The laser head's wiring needs a lid. It goes on a flat side of the head, over a mirror motor that sticks out of that face. Measure from this motor's axis, x forward, z up, and height from the face.

The motor is 16 mm across and stands 16 mm high. Keep at least 15 mm of air behind its end. Another lead comes out of a 10 mm hole at x 13.5, z 14. A thermal switch and a terminal, both under 5 mm high, lie at x −28, z 9 and x −18, z 15.

M2.5 threads, 5.5 mm deep, are at x −31.5 and 17, z −17.5 and 76.5. An M12 × 1 panel socket must face up at x −9, 9 mm off the face. The head's mount begins at x −37, and the head's face ends at z −24 and 81.

The wrist is near its torque limit, so every gram counts. Spatter and dust outside. 300 a year.

At 300 a year I mill this from 6061 plate, inside first. It is 57 × 103 mm and 20 mm high, hollowed to 2 mm walls and a 2 mm roof to save weight.

A flat roof would leave only 2 mm behind the mirror motor. Raising the whole cover would add weight everywhere, so a round boss, 36 mm across with 3 mm walls, rises another 18 mm over the motor alone. That leaves 20 mm of air. Its foot is rounded by about 3 mm.

The top wall is 4.5 mm thick where the others are 2, because it holds the M12 × 1 thread of the socket. The corners stay solid for the four screws. Their heads are sunk 4 mm, and M2.5 × 20 screws then reach 4 mm into the head. The pocket's inner corners have a radius of 3.1 mm, so a 6 mm cutter can do them.

The part in build123d (millimetres):

```python
"""Head cover. It closes the wiring room; its round boss takes the mirror motor.

The motor's axis is at x = 227, z = -181, and the head's face at y = 20; height from the face runs along +y.
"""

from types import SimpleNamespace as Sizes
from build123d import *

PITCH = {2: 0.4, 2.5: 0.45, 3: 0.5, 4: 0.7, 5: 0.8, 6: 1, 8: 1.25, 10: 1.5, 12: 1.75}
CLEAR = {2: 2.4, 2.5: 2.9, 3: 3.4, 4: 4.5, 5: 5.5, 6: 6.6, 8: 9}
COUNTERBORE = {2: 4.2, 2.5: 5, 3: 6, 4: 7.5, 5: 9.5, 6: 11, 8: 14}
HEAD_W = 40
NOZZLE_X = 227
MIRROR_Z = -181
COVER_EDGE = 1.5
COVER_X, COVER_Z, COVER_T, COVER_WALL, COVER_BOSS, COVER_BLEND = (191, 248), (-203, -100), 20, 2, (36, 18), 3
HEAD_SOCKET_AT = (218, 29)
UP = (0, 0, 1)
BACK = (0, 1, 0)
ON_TOP, BELOW = (Align.CENTER, Align.CENTER, Align.MIN), (Align.CENTER, Align.CENTER, Align.MAX)


def point(place, *at):
    return tuple((place * Pos(*at)).position)


def facing(at, direction):
    """A place whose z looks along direction."""
    return Location(Plane(at, z_dir=direction))


def holes(points, out, d, depth, through=False, kind="drill", pitch=None, bore=None, sink=None):
    """A pattern of holes in the face that looks along out. kind: drill, ream, bore or tap; bore: a counterbore's size and depth; sink: a countersink's size."""
    return Sizes(points=points, out=out, d=d, depth=depth, through=through, kind=kind, bore=bore, sink=sink, pitch=pitch or PITCH.get(d))


def tapped(points, out, d, depth, through=False, pitch=None):
    return holes(points, out, d, depth, through, "tap", pitch)


def clearance(points, out, d, depth, sunk=0):
    return holes(points, out, CLEAR[d], depth, True, bore=(COUNTERBORE[d], sunk) if sunk else None)


def tap_drill(h):
    """Size and depth of the hole under a thread."""
    return round(h.d - h.pitch, 2 if h.d < 3.5 else 1), h.depth + (0 if h.through else 2 * h.pitch)


def drill(patterns):
    """Cuts hole patterns into the part that is being built."""
    for h in patterns:
        with Locations(*[facing(p, h.out) for p in h.points]):
            for d, depth in filter(None, [(h.d, h.depth), h.bore, h.kind == "tap" and not h.through and tap_drill(h)]):
                Cylinder(d / 2, depth, align=BELOW, mode=Mode.SUBTRACT)
            if h.sink:
                Cone(h.d / 2, h.sink / 2, (h.sink - h.d) / 2, align=BELOW, mode=Mode.SUBTRACT)


def outline(points, plane=Plane.XY):
    """A polygon of (u, v) or (u, v, corner radius)."""
    with BuildSketch(plane) as sketch:
        Polygon(*[p[:2] for p in points], align=None)
        for u, v, radius in (p for p in points if len(p) > 2):
            fillet(sketch.vertices().sort_by_distance((u, v, 0))[0], radius)
    return sketch.sketch


COVER_SCREWS = [(x, z) for x in (COVER_X[0] + 4.5, COVER_X[1] - 4) for z in (COVER_Z[0] + 4.5, COVER_Z[1] - 4.5)]
COVER_Y = HEAD_W / 2 + COVER_T
HEAD_SOCKET = Pos(*HEAD_SOCKET_AT, COVER_Z[1])
COVER_HOLES = [clearance([(x, COVER_Y, z) for x, z in COVER_SCREWS], BACK, 2.5, COVER_T, 4), tapped([point(HEAD_SOCKET, 0, 0, 0)], UP, 12, 5, True, 1)]

inner, (x0, x1), (z0, z1) = Plane.XZ.offset(-HEAD_W / 2), COVER_X, COVER_Z
with BuildPart() as part:
    extrude(outline([(x0, z0, 3), (x1, z0, 3), (x1, z1, 1), (x0, z1, 1)], inner), COVER_T, dir=BACK)
    with Locations(facing((NOZZLE_X, COVER_Y, MIRROR_Z), BACK)):
        Cylinder(COVER_BOSS[0] / 2, COVER_BOSS[1], align=ON_TOP)
    chamfer(part.faces().sort_by(Axis.Y)[-1].edges(), COVER_EDGE)
    fillet([e for e in part.edges().filter_by(GeomType.CIRCLE) if e.is_closed and abs(e.center().Y - COVER_Y) < 0.01], COVER_BLEND - 0.05)
    with BuildSketch(inner):
        with Locations(((x0 + x1) / 2, (z0 + z1 - 2.5) / 2)):
            Rectangle(x1 - x0 - 2 * COVER_WALL, z1 - z0 - 2 * COVER_WALL - 2.5)
        with Locations(*[(x, z) for x in COVER_X for z in COVER_Z]):
            Rectangle(18, 23, mode=Mode.SUBTRACT)
        fillet(vertices(), 3.1)
    extrude(amount=COVER_T - COVER_WALL, dir=BACK, mode=Mode.SUBTRACT)
    with Locations(facing((NOZZLE_X, HEAD_W / 2, MIRROR_Z), BACK)):
        Cylinder(COVER_BOSS[0] / 2 - 3, COVER_T + COVER_BOSS[1] - COVER_WALL, align=ON_TOP, mode=Mode.SUBTRACT)
    drill(COVER_HOLES)

result = part.part
```
